The left wing panel of a drone ends in an open section that needs closing: chord 185, about 25 thick, flat underneath. Its skins are 0.55 thick, and their foam lining stops 12.5 short of the end, which leaves that depth free for a joint. The closing piece may add up to 45 mm of span. At the 3.8 g limit the air lifts it with about 8 N; more often it will be knocked against a van door. It should shed its air cleanly, weigh next to nothing this far out, and keep rain out of the wing. We build 40 left-hand ones a year.

Eight newtons ask for hardly any structure, so mass and shape decide. I print the tip in nylon, hollow, with a wall of 0.9. Nylon gives under a knock where a brittle shell would crack.

It adds 39 of span. The section keeps its form while the chord shrinks from 185 to 92 %, 72 % and at last 35 %. The trailing edge stays straight and the nose sweeps back, so the lift fades out toward the end, and the blunt face that is left there is 65 long and 11 high instead of 185 by 25.

A hollow spigot, 12 long, goes between the skins and is bonded to both. It is smaller than the panel's section by the skin and 0.12 of glue, so the outer surfaces meet flush, and it stops 12 short of the trailing edge. It ends 0.5 before the foam.

The cavity is open through the spigot, so loose powder can be shaken out after printing. Behind the spigot only the tip's shoulder closes the wing, 0.2 from the ends of the skins. That gap must be filled with epoxy all round when the tip is bonded; then it keeps the rain out.

The model, in build123d:

```python
"""Port tip. Raked and hollow; its spigot is bonded between the skins."""

import math
from bisect import bisect
from build123d import *

BOND = 0.12  # epoxy line between a skin and what it lies on
TIP_WALL = 0.9
CLARK_Y = {1: ((0, 0), (0.5, 1.25), (1.25, 2.1), (2.5, 3.2), (5, 4.8), (10, 6.8), (20, 8.9), (30, 9.6), (40, 9.6), (50, 9.1), (60, 8), (70, 6.6), (80, 4.7), (90, 2.5), (100, 0)),
           -1: ((0, 0), (0.5, 1), (1.25, 1.5), (2.5, 1.95), (5, 2.4), (10, 2.73), (15, 2.83), (20, 2.74), (25, 2.61), (30, 2.444))}
SPAN, ROOT_CHORD, TIP_CHORD = 3600, 310, 185
INCIDENCE = 2
FLAT = 0.7  # part of the chord over which the underside is flat
EDGE = 1.5  # half thickness of the trailing edge
WING_SKIN = 0.55
CENTRE, PANEL, ROOT_GAP = 660, 1100, 1  # half of the centre section, length of an outer panel
RISE = math.tan(math.radians(INCIDENCE))
CUT = Mode.SUBTRACT


def through(xs, ys, x):
    """The value at x on a smooth curve through the points, which never overshoots them."""
    rates = [(d - c) / (b - a) for a, b, c, d in zip(xs, xs[1:], ys, ys[1:])]
    slopes = [rates[0], *(2 * p * q / (p + q) if p * q > 0 else 0 for p, q in zip(rates, rates[1:])), rates[-1]]
    k = min(max(bisect(xs, x) - 1, 0), len(rates) - 1)
    h = xs[k + 1] - xs[k]
    t = (x - xs[k]) / h
    return (1 + 2 * t) * (1 - t) ** 2 * ys[k] + t * (1 - t) ** 2 * h * slopes[k] + t * t * (3 - 2 * t) * ys[k + 1] + t * t * (t - 1) * h * slopes[k + 1]


def spline(points):
    return Edge.make_spline([Vector(p) for p in points], parameters=list(range(len(points))))


def lines(*points):
    return list(Wire.make_polygon([Vector(p) for p in points], close=False).edges())


def block(xs, ys, zs):
    """A box between two places on each axis."""
    return Solid.make_box(*(b - a for a, b in (xs, ys, zs)), Plane((xs[0], ys[0], zs[0])))


def foil_point(chord, side, root, inset):
    """A point (y, z) of the wing section from the trailing edge and the chord line; root is the square root of its share of the chord."""
    roots, heights = [math.sqrt(p / 100) for p, h in CLARK_Y[side]], [h / 100 for p, h in CLARK_Y[side]]
    a, b = (Vector(chord * (u * u - 1), side * (chord * through(roots, heights, u) + EDGE * min(u / math.sqrt(1 - FLAT), 1))) for u in (root, root + 1e-5))
    way = (b - a).normalized()
    return a + Vector(way.Y, -way.X) * side * inset


def foil_points(chord, side, inset, tail, seam=0.0, steps=20):
    """The upper or lower side of the section, from the nose to tail short of the trailing edge."""
    last = 1 if side > 0 else math.sqrt(1 - FLAT)
    points = [foil_point(chord, side, last * k / steps, inset) for k in range(steps + 1)]
    points[0] = Vector(inset - chord, side * seam)
    if side > 0:
        return [*points[:-1], Vector(-tail, EDGE - inset + tail / 4)]
    return [*points, Vector(-tail, inset - EDGE - tail * RISE)]


def foil_edges(points, side):
    return [spline(points)] if side > 0 else [spline(points[:-1]), *lines(*points[-2:])]


def level(point):
    """A point of the section, measured from the flat underside."""
    return Vector(0, EDGE) + point.rotate(Axis.Z, -INCIDENCE)


def foil_face(chord, inset=WING_SKIN + BOND, swell=0.0):
    """The whole section, inset all round; swell, not used here, would grow it at the nose and toward the tail."""
    sides = []
    for side in (1, -1):
        points = foil_points(chord, side, inset, inset)
        grown = foil_points(chord, side, inset - swell, inset - swell)
        shares = [max(0, 1 - (p.X + chord) / chord / 0.3) ** 2 + 0.7 * (side > 0) * max(0, (p.X + chord) / chord / 0.6 - 2 / 3) ** 2 for p in points]
        sides.append([level(p + (q - p) * share) for p, q, share in zip(points, grown, shares)])
    return Face(Wire([*foil_edges(sides[0], 1), *lines(sides[0][-1], sides[1][-1]), *foil_edges(sides[1], -1)]))


def panel_chord(x):
    return ROOT_CHORD + (TIP_CHORD - ROOT_CHORD) * x / PANEL


hand = 1

section = lambda x, chord, inset: (Plane.YZ.offset(x) * foil_face(chord, inset)).outer_wire()
reach = SPAN / 2 - CENTRE - ROOT_GAP - PANEL
rake = lambda inset: Solid.make_loft([section(0.2 + (reach - 0.2) * part - 1.2 * inset, TIP_CHORD * share, inset) for part, share in ((0, 1), (0.4, 0.92), (0.75, 0.72), (1, 0.35))])
with BuildPart() as tip:
    add(rake(0))
    add(Solid.make_loft([section(x, panel_chord(PANEL + x), WING_SKIN + BOND) for x in (-12, 0.5)], ruled=True) & block((-20, 1), (-TIP_CHORD - 5, -12), (-5, 40)))
    add(rake(TIP_WALL) & block((1.5, reach), (-TIP_CHORD, -6), (-5, 40)), mode=CUT)
    add(Solid.make_loft([section(x, panel_chord(PANEL + x) - 2 * WING_SKIN, WING_SKIN + BOND + TIP_WALL) for x in (-13, 2)], ruled=True) & block((-20, 2), (-TIP_CHORD - 5, -14), (-5, 40)), mode=CUT)
    if hand < 0:
        mirror(about=Plane.YZ, mode=Mode.REPLACE)

result = tip.part
```
